We need the forearm of an 8 kg six-axis clean-room robot, 800 a year. Take x along J4; J5 runs parallel to z at x = 400 mm.

- J4 reducer, from behind: face at x = 80, 70 across, pilot 54, sixteen M3 threads on 62, 3 mm dowel at y = −31. The elbow ends at x = 71.
- J5 reducer, from below: face at z = 56, 60 across, pilot 45, sixteen M3 threads on 54, 3 mm dowel at x = 373.
- The wrist turns below z = 46.5 and needs 100 mm round J5.
- Two motors, 40 square and 101 long, hang from plates at x = 212, z = 54 and x = 163, z = 70. Each plate has two M4 at y = ±30. Belts run to J5 between z = 65 and 91.
- Wires enter through J4: tie plate (two M3), earth (M4), outside conduit holder (M5).

Load: 8 kg, its centre up to 187 mm from J5. Covers will follow your openings.

The wrist needs clear space below z = 46.5, so one tine on the belt side carries J5. A356 is sand cast round a core, parted on the plane of symmetry, because the body is hollow and has seats on four sides.

The tine is 102 mm wide and about 15 mm thick. Beside the J5 reducer's 62 mm recess only 40 mm of that width is left: 8 × 9.81 × 0.187 = 15 N m over 40 × 15²/6 = 1,500 mm³ gives about 10 MPa. The body has 4.5 mm walls and is 104 mm wide and 147 mm high.

The J4 screws go in from inside, so the front has a window 69 mm wide, just over the 67.5 mm across their heads. It slopes by 26°. The belts run in a tray with its floor at z = 63 and its rim at z = 70. That rim also carries the J6 motor plate, so one milling level serves both. The J5 motor has milled ledges at z = 54. The milled edges under the two covers are broken by 0.4 mm. So is the neck's outer edge at x = 72, which no cover hides: left sharp beside the 1 mm gap to the elbow, it could cut a glove and would hold its paint badly.

CAD program (CadQuery, mm):

```python
"""Forearm."""

import math
import cadquery as cq

FORE_L = 400
DRAFT = 1.5
STOCK = 3
LEAD_IN = 0.5
EDGE_BREAK = 0.4  # round the milled faces of castings that are too long for the tumbler
BOSS_R = 7
PITCH = {3: 0.5, 4: 0.7, 5: 0.8}
TAP_DRILL = {3: 2.5, 4: 3.3, 5: 4.2}
CLEAR = {3: 3.4}
DRILL_POINT, JIG_POINT = 140, 118
DOWEL_L = {3: 8}
MARK_D, MARK_DEPTH, MARK_OFF = 3, 2, 5  # zero marks, and how far from a joint's seam they lie
R20_RING_D, R20_CIRCLE, R20_PILOT, R20_LENGTH = 70, 62, 54, 32  # the pilot centres a reducer, the dowel clocks it
R17_RING_D, R17_CIRCLE, R17_PILOT = 60, 54, 45
RING_SCREW, RING_DOWEL = 3, 3
RING_SCREWS = 16
BELT_PITCH = 3
P25_TEETH, P25_HUB_T, P25_START = 25, 5, 6  # start: from the motor's face or the reducer's seat
P40_TEETH, P40_HUB_T, P40_START = 40, 5, 4
BELT_L = {"J5": 474, "J6": 549}


def pitch_d(teeth):
    return BELT_PITCH * teeth / math.pi


def centres(joint, small, large):
    """The centre distance that this joint's stock belt gives."""
    free = BELT_L[joint] - BELT_PITCH * (small + large) / 2
    return round((free + math.sqrt(free**2 - 2 * (pitch_d(large) - pitch_d(small)) ** 2)) / 4, 1)


GAP = 1  # between links that turn on each other
FORE_NECK_R = 56
ELBOW_FRONT = 71
FORE_BACK, FORE_WALL = ELBOW_FRONT + GAP, 4.5
FORE_ROWS = [
    (FORE_BACK - 6, -FORE_NECK_R, FORE_NECK_R, -FORE_NECK_R, FORE_NECK_R, 0, 0),
    (92, -55, 55, -58, 60, 0.06, 0.08),
    (125, -53, 53, -69, 70, 0.34, 0.36),
    (165, -52, 52, -76, 72, 0.5, 0.72),
    (210, -52, 52, -77, 72, 0.5, 0.8),
    (255, -52, 52, -77, 72, 0.5, 0.8),
    (300, -52, 52, -77, 72, 0.5, 0.8),
]
FORE_J4_SEAT, FORE_J4_WEB = 48 + R20_LENGTH, 7
CASE_BACK, CASE_R = 162, 51
TINE_INNER = 48
TINE_FLOOR = 63
CASE_RIM = 70
CASE_SCREWS = [(x, side * y) for x, y in ((143, 40), (270, 44), (401, 44)) for side in (-1, 1)]
J5_SEAT_Z, J5_WEB = 56, 5
J5_MOTOR_FACE = P40_START + P40_HUB_T - P25_HUB_T - P25_START
J5_MOTOR_X = FORE_L - centres("J5", P25_TEETH, P40_TEETH)
J6_MOTOR_X = FORE_L - centres("J6", P25_TEETH, P25_TEETH)
J5_LEDGE = J5_SEAT_Z + J5_MOTOR_FACE
PLATE_SCREW_Y = 30
FLOOR_PAD_Z = -46
TIE_PLATE_SCREWS, EARTH_SCREW = [(148, 4.5), (148, -4.5)], (148, -15.5)
NOSE_SLANT = math.radians(26)
NOSE = cq.Plane(
    origin=(259, 0, 0),
    xDir=(math.sin(NOSE_SLANT), 0, math.cos(NOSE_SLANT)),
    normal=(math.cos(NOSE_SLANT), 0, -math.sin(NOSE_SLANT)),
)
NOSE_SCREWS = [(-4 + a * 33, b * 41) for a in (-1, 1) for b in (-1, 1)]
HOLDER_X = 14
FORE_HOLDER = cq.Plane(origin=(118, 55, -14), xDir=(1, 0, 0), normal=(0, 1, 0))
FORE_J4 = cq.Plane(origin=(FORE_J4_SEAT, 0, 0), xDir=(0, -1, 0), normal=(-1, 0, 0))
FORE_J5 = cq.Plane(origin=(FORE_L, 0, J5_SEAT_Z), xDir=(-1, 0, 0), normal=(0, 0, -1))


def quadrant(centre, along, across, full):
    """A quarter of a section: an ellipse at fullness 0, nearly square at 1, leaning in by the draft."""
    half = [(1, 0), (1, 0.331 + 0.269 * full), (0.866 + 0.134 * full, 0.631 + 0.339 * full)]
    lean = math.tan(math.radians(DRAFT)) * across.Length / along.Length * min(1, 2 * full)
    return cq.Edge.makeBezier([centre + along * (u * (1 - lean * v)) + across * v for u, v in half + [p[::-1] for p in half[::-1]]])


def row_section(row, inset):
    """Four quadrants round the middle of a row."""
    x, y0, y1, low, high, full_low, full_high = row
    centre = cq.Vector(x, (y0 + y1) / 2, 0)
    along = cq.Vector(0, (y1 - y0) / 2 - inset, 0)
    quarters = ((1, high - inset, full_high), (-1, high - inset, full_high), (-1, low + inset, full_low), (1, low + inset, full_low))
    return cq.Wire.assembleEdges([quadrant(centre, along * side, cq.Vector(0, 0, reach), full) for side, reach, full in quarters])


def lofted(rows, inset=0):
    return cq.Workplane(obj=cq.Solid.makeLoft([row_section(row, inset) for row in rows]))


def level(z, x=0, y=0):
    return cq.Workplane("XY", origin=(x, y, z))


def case_plan(z, r):
    return level(z, (CASE_BACK + FORE_L) / 2).slot2D(FORE_L - CASE_BACK + 2 * r, 2 * r)


def floor_pad(z, r):
    """The outline under the tie plate's screws and the earth screw."""
    (x, y0), y1 = TIE_PLATE_SCREWS[0], EARTH_SCREW[1]
    return level(z, x, (y0 + y1) / 2).slot2D(y0 - y1 + 2 * r, 2 * r, 90)


def oblong(length, width, r):
    return cq.Sketch().rect(length, width).vertices().fillet(r)


def shelves(x, z0, z1):
    """The ledges that a motor plate bears on, carried out to the side walls."""
    return level(z0).pushPoints([(x, -60), (x, 60)]).rect(20, 74).extrude(z1 - z0).edges("|Z").fillet(5)


def spun(places, points):
    """A turned tool at each of the places."""
    tool = cq.Workplane("XZ").polyline(points).close().revolve(360, (0, 0, 0), (0, 1, 0)).val()
    return places.eachpoint(lambda loc: tool.moved(loc), True)


def drilled(places, d, depth, drill, runout=0, point=DRILL_POINT):
    """A hole of full size down to its depth, with the drill's runout and point under it."""
    r, small, floor = d / 2, drill / 2, -depth - runout
    step = [(small, -depth), (r, -depth)] if small < r else []
    tip = floor - small / math.tan(math.radians(point / 2))
    return spun(places, [(0, tip), (small, floor), *step, (r, 1), (0, 1)])


def tapped(places, screw, depth):
    return drilled(places, screw, depth, TAP_DRILL[screw], 2.5 * PITCH[screw])


def dowel_hole(plane, circle):
    """It is reamed from the joint's face and never right through, so that its shoulder shuts the dowel in."""
    places = cq.Workplane(plane).pushPoints([(circle / 2, 0)])
    return drilled(places, RING_DOWEL, DOWEL_L[RING_DOWEL] / 2, RING_DOWEL - 0.2, 1.5)


def zero_mark(x, y, z):
    """One of two holes that stand in line across a joint's seam at its zero, and take a two-pin gauge."""
    plane = cq.Plane(origin=(x, y, z), xDir=(1, 0, 0), normal=(0, 1, 0))
    return drilled(cq.Workplane(plane), MARK_D, MARK_DEPTH, MARK_D, point=JIG_POINT)


def pilot_seat(plane, d, depth):
    r = d / 2
    return spun(cq.Workplane(plane), [(0, -depth), (r, -depth), (r, -LEAD_IN), (r + LEAD_IN, 0), (r + LEAD_IN, 1), (0, 1)])


def face_rim(part, plane):
    """The edges round the largest face that lies in a plane."""
    faces = part.faces("%PLANE").filter(
        lambda f: abs((f.Center() - plane.origin).dot(plane.zDir)) < 0.01 and abs(f.normalAt().dot(plane.zDir)) > 0.99999
    )
    return max(faces.vals(), key=lambda f: f.Area()).outerWire().Edges()


def forearm_outside():
    body = lofted(FORE_ROWS).cut(cq.Workplane(NOSE).workplane(offset=STOCK).rect(240, 160).extrude(120 - STOCK))
    tine = (
        case_plan(CASE_RIM + STOCK, CASE_R)
        .extrude(TINE_INNER - 0.2 - CASE_RIM - STOCK, taper=DRAFT)
        .faces("<Z").edges().fillet(5)
    )
    for side in (-1, 1):
        slope = cq.Workplane().box(360, 120, 5).translate((280, 0, -2.5)).rotate((0, 0, 0), (1, 0, 0), 1.2 * side)
        tine = tine.cut(slope.translate((0, 0, TINE_INNER)))
    holder = (
        cq.Workplane(FORE_HOLDER).workplane(offset=-12)
        .center(HOLDER_X / 2, 0).slot2D(HOLDER_X + 20, 20)
        .extrude(12, taper=3)
        .faces(">Y").edges().fillet(1)
    )
    return body.union(tine).union(holder)


def forearm_core():
    motor_bay = level(30, 222.5).slot2D(215, 80).extrude(TINE_FLOOR + 3 - 30)
    case_r = CASE_R - FORE_WALL - 0.5
    case_room = case_plan(TINE_FLOOR, case_r).extrude(CASE_RIM + 10 - TINE_FLOOR).faces("<Z").edges().fillet(2.5)
    room = (
        lofted(FORE_ROWS, FORE_WALL)
        .union(motor_bay)
        .cut(cq.Workplane(NOSE).workplane(offset=-9).rect(240, 160).extrude(129))
        .cut(cq.Workplane("YZ", origin=(40, 0, 0)).circle(70).extrude(FORE_J4_SEAT + FORE_J4_WEB + STOCK - 40))
        .union(case_room)
    )
    for x, y in CASE_SCREWS:
        room = room.cut(level(CASE_RIM - 14, x, 1.15 * y).slot2D(0.3 * abs(y) + 11, 11, 90).extrude(34))
    return (
        room
        .cut(shelves(J5_MOTOR_X, J5_LEDGE - 10, J5_LEDGE + STOCK))
        .cut(shelves(J6_MOTOR_X, CASE_RIM - 10, CASE_RIM + 15))
        .cut(floor_pad(-85, BOSS_R).extrude(FLOOR_PAD_Z + STOCK + 85))
        .cut(cq.Workplane(FORE_HOLDER).circle(6).extrude(-15))
        .union(cq.Workplane("YZ", origin=(FORE_J4_SEAT - 24, 0, 0)).circle(R20_PILOT / 2 - 3).extrude(44))
        .union(cq.Workplane(NOSE).workplane(offset=-14).center(-11, 0).placeSketch(oblong(100, 69, 18)).extrude(24))
    )


def neck_break(part):
    """What breaks the neck's outer edge: all that lies outside a cone through points round it, as chamfer() fails on the skin's faint creases."""
    edges = face_rim(part, cq.Plane.named("YZ", origin=(FORE_BACK, 0, 0)))
    points = sorted((edge.positionAt((k + 0.5) / 12) for edge in edges for k in range(12)), key=lambda p: math.atan2(p.z, p.y))
    rings = [[p + cq.Vector(step, 0, 0) + cq.Vector(0, p.y, p.z).normalized() * (step - EDGE_BREAK) for p in points] for step in (-2, 2)]
    cone = cq.Solid.makeLoft([cq.Wire.assembleEdges([cq.Edge.makeSpline(ring, periodic=True)]) for ring in rings], True)
    return cq.Workplane("XY", origin=(FORE_BACK, 0, 0)).box(2, 198, 198).cut(cq.Workplane(obj=cone))


def make_forearm():
    forearm = forearm_outside().cut(forearm_core())

    # cover side
    forearm = (
        forearm
        .cut(level(CASE_RIM, 280).rect(350, 110).extrude(STOCK + 1))
        .cut(level(J5_SEAT_Z + J5_WEB, FORE_L).circle(31).extrude(TINE_FLOOR + 1 - J5_SEAT_Z - J5_WEB))
        .cut(level(J5_LEDGE, J5_MOTOR_X).placeSketch(oblong(54, 80, 8)).extrude(TINE_FLOOR + 1 - J5_LEDGE))
        .cut(floor_pad(FLOOR_PAD_Z, 10.5).extrude(STOCK + 1))
        .cut(
            level(J5_SEAT_Z - 1, FORE_L)
            .polarArray(R17_CIRCLE / 2, 180 / RING_SCREWS, 360, RING_SCREWS)
            .circle(CLEAR[RING_SCREW] / 2).extrude(J5_WEB + 2)
        )
        .cut(tapped(level(J5_LEDGE).pushPoints([(J5_MOTOR_X, -PLATE_SCREW_Y), (J5_MOTOR_X, PLATE_SCREW_Y)]), 4, 11.5))
        .cut(tapped(level(CASE_RIM).pushPoints([(J6_MOTOR_X, -PLATE_SCREW_Y), (J6_MOTOR_X, PLATE_SCREW_Y)]), 4, 11.5))
        .cut(tapped(level(CASE_RIM).pushPoints(CASE_SCREWS), 4, 8))
    )

    # wrist side
    forearm = (
        forearm
        .cut(cq.Workplane(FORE_J5).circle(R17_RING_D / 2 + 1).extrude(J5_SEAT_Z - TINE_INNER + 1))
        .cut(pilot_seat(FORE_J5, R17_PILOT, J5_WEB + 1))
        .cut(dowel_hole(FORE_J5, R17_CIRCLE))
    )

    # neck
    forearm = (
        forearm
        .cut(cq.Workplane("YZ", origin=(FORE_BACK, 0, 0)).rect(120, 120).extrude(-7))
        .cut(cq.Workplane(FORE_J4).circle(R20_RING_D / 2 + 1).extrude(FORE_J4_SEAT - FORE_BACK + 1))
        .cut(pilot_seat(FORE_J4, R20_PILOT, FORE_J4_WEB + STOCK + 1))
        .cut(cq.Workplane("YZ", origin=(FORE_J4_SEAT + FORE_J4_WEB, 0, 0)).circle(35).extrude(5))
        .cut(
            cq.Workplane("YZ", origin=(FORE_J4_SEAT - 1, 0, 0))
            .polarArray(R20_CIRCLE / 2, 180 / RING_SCREWS, 360, RING_SCREWS)
            .circle(CLEAR[RING_SCREW] / 2).extrude(FORE_J4_WEB + 2)
        )
        .cut(dowel_hole(FORE_J4, R20_CIRCLE))
    )

    # nose
    forearm = (
        forearm
        .cut(cq.Workplane(NOSE).center(-22, 0).placeSketch(oblong(146, 130, 10.5)).extrude(STOCK + 1))
        .cut(tapped(cq.Workplane(NOSE).pushPoints(NOSE_SCREWS), 4, 8))
    )

    # conduit holder, tie plate and earth screws, zero marks
    forearm = (
        forearm
        .cut(tapped(cq.Workplane(FORE_HOLDER), 5, 9))
        .cut(tapped(level(FLOOR_PAD_Z).pushPoints(TIE_PLATE_SCREWS), 3, 7.2))
        .cut(tapped(level(FLOOR_PAD_Z).pushPoints([EARTH_SCREW]), 4, 9))
        .cut(zero_mark(FORE_BACK + MARK_OFF, FORE_NECK_R, 0))
        .cut(zero_mark(FORE_L, CASE_R, J5_SEAT_Z))
    )

    nose_edges = [edge for edge in face_rim(forearm, NOSE) if edge.geomType() == "BSPLINE"]
    forearm = forearm.newObject(nose_edges).chamfer(EDGE_BREAK)
    case_edges = face_rim(forearm, cq.Plane.named("XY", origin=(0, 0, CASE_RIM)))
    forearm = forearm.newObject(case_edges).chamfer(EDGE_BREAK)
    return forearm.cut(neck_break(forearm))  # open at the gap to the elbow


result = make_forearm()
```
